- Carries the shaft of a hand-operated eccentric that presses down a sprung clamp sleeve round a spindle.
- Datum: the spindle's axis and the mounting surface.
- Shaft: 8 mm, radial and horizontal, 88 mm up, in a pressed-in bronze bush 10 mm outside and 12 mm long.
- The eccentric turns inside radius 45 mm; the hand lever turns outside radius 57 mm.
- A 6 mm pin, 10 mm above the shaft, stops the lever and stands out toward it.
- Two M5 threads in the surface, 11 mm apart across the radius, at radius 65 mm.
- A fixed flange of radius 45 mm, 8 mm high, surrounds the spindle. A ring of radius 50 mm turns overhead, from 135 mm up.
- Two level 12 mm rods slide lengthwise past the spindle, their axes 28 mm up, 45 mm to either side of its axis and at 30 degrees to the shaft.
- The sleeve pushes the eccentric up with 373 N, about 39 mm from the axis.
- 120 a year.

Between eccentric and lever there are 12 mm, just the bush's length, so the upright is a plate 12 thick with its inner face at radius 45. I mill upright and foot in one piece from S235 flat bar; a weld would pull the shaft out of square.

The foot can only go outward, because the flange fills the inside. It is 8 thick and reaches 14 beyond the upright, under the lever. The upward push tries to tip the post about the foot's outer edge: 373 N x 32 mm over a screw lever of 6 mm is about 2 kN, or 1 kN on each M5, which is light work.

A width of 22 holds both screw heads side by side and leaves 1 between the upright's edge and the nearer rod, so it can't grow. The top ends 16 above the shaft, enough to surround the stop pin, and stays 31 below the turning ring. The pin's hole is reamed 0.02 under size for a press fit.

The model, in CadQuery:

```python
"""Cam post.

The origin lies on the shaft's axis at the upright's inner face: 45 from the
spindle's axis and 88 above the mounting surface. y points up, z away from the spindle.
"""

import cadquery as cq

CLEARANCE = {3: 3.4, 4: 4.5, 5: 5.5, 6: 6.6, 8: 9, 10: 11, 12: 13.5}
PRESS = 0.02
CAM_Z = 88
CAM_POST_T = 12
CAM_POST_W = 22
CAM_POST_FOOT_T = 8
CAM_BUSH_D = 10
CAM_POST_SCREWS = [(-5.5, 20), (5.5, 20)]
LEVER_STOP_R = 10
STOP_PIN_D = 6

plate = (
    cq.Workplane("XY", origin=(0, -CAM_Z, 0))
    .box(CAM_POST_W, CAM_Z + 16, CAM_POST_T, centered=(True, False, False))
    .edges("|Z and >Y")
    .fillet(6)
)
bush_bore = cq.Workplane("XY").circle(CAM_BUSH_D / 2).extrude(CAM_POST_T)
stop_pin_hole = (
    cq.Workplane("XY")
    .center(0, LEVER_STOP_R)
    .circle((STOP_PIN_D - PRESS) / 2)
    .extrude(CAM_POST_T)
)
foot = cq.Workplane("XY", origin=(0, -CAM_Z, CAM_POST_T)).box(
    CAM_POST_W, CAM_POST_FOOT_T, 26 - CAM_POST_T, centered=(True, False, False)
)
screw_holes = (
    cq.Workplane("XZ", origin=(0, -CAM_Z, 0))
    .pushPoints(CAM_POST_SCREWS)
    .circle(CLEARANCE[5] / 2)
    .extrude(-CAM_POST_FOOT_T)
)

result = plate.cut(bush_bore).cut(stop_pin_hole).union(foot).cut(screw_holes)
```
